The four jaw slots of an air gripper cross in the middle of its flat top face, leaving the greased drive open to falling dirt. We need a lid for that crossing, 1,000 a year, that comes off for greasing every million cycles. It carries no working load.

All sizes are from the gripper's axis and the top face. Four jaws, 6.93 mm wide and 90 degrees apart, stand 2 mm above the face, and their inner ends come in to radius 9 mm when closed. Fingers bolted to the jaws may reach over the middle, so nothing may rise above the jaws. Below the face, the jaws' tails pass 0.26 mm down. Four countersunk M2 screws on a 15 mm circle, midway between the jaws, go into the face.

A flat piece of sheet does this job and needs no tool of its own. It is laser-cut from 1.52 mm DC01, countersunk in a jig and blackened against rust. That thickness leaves about 0.5 mm under fingers that reach across, and takes the 1.04 mm deep countersinks, so the screw heads stay flush.

The disc is 20 mm across, just enough to surround the screw heads. Four notches let the closed jaws in: 7.6 mm wide, for 0.3 mm a side, and cut to radius 8.3 mm, which leaves 0.7 mm ahead of a closed jaw. The underside is plain, because the jaws' tails already pass below the face.

CAD program (build123d, mm):

```python
"""Cover."""

import math
from build123d import *

DOWNWARD = (Align.CENTER, Align.CENTER, Align.MAX)
QUARTERS = (0, 90, 180, 270)
LEAD_IN = 0.3
COVER_D, COVER_T = 20, 1.52  # 16 gauge sheet
NOTCH_W, NOTCH_AT, NOTCH_R = 7.6, 8.3, 0.5
COVER_CIRCLE = 15
COVER_HOLE = 2.4
COVER_SINK = 4.48


def polar(radius, angle):
    return radius * math.cos(math.radians(angle)), radius * math.sin(math.radians(angle))


COVER_SCREWS = [polar(COVER_CIRCLE / 2, a + 45) for a in QUARTERS]


def from_above(points, z):
    return [Location((x, y, z)) for x, y in points]


def bored(d, depth, mouth=None):
    """A hole with a chamfered mouth, down from each current location."""
    Cylinder(d / 2, depth, align=DOWNWARD, mode=Mode.SUBTRACT)
    mouth = mouth or d + 2 * LEAD_IN
    Cone(d / 2, mouth / 2, (mouth - d) / 2, align=DOWNWARD, mode=Mode.SUBTRACT)


def cover_outline():
    with BuildSketch() as outline:
        Circle(COVER_D / 2)
        with PolarLocations(NOTCH_AT + NOTCH_W / 2, 4):
            RectangleRounded(NOTCH_W, NOTCH_W, NOTCH_R, mode=Mode.SUBTRACT)
    return outline.sketch


with BuildPart() as cover:
    extrude(cover_outline(), COVER_T)
    with Locations(*from_above(COVER_SCREWS, COVER_T)):
        bored(COVER_HOLE, COVER_T, COVER_SINK)

result = cover.part
```
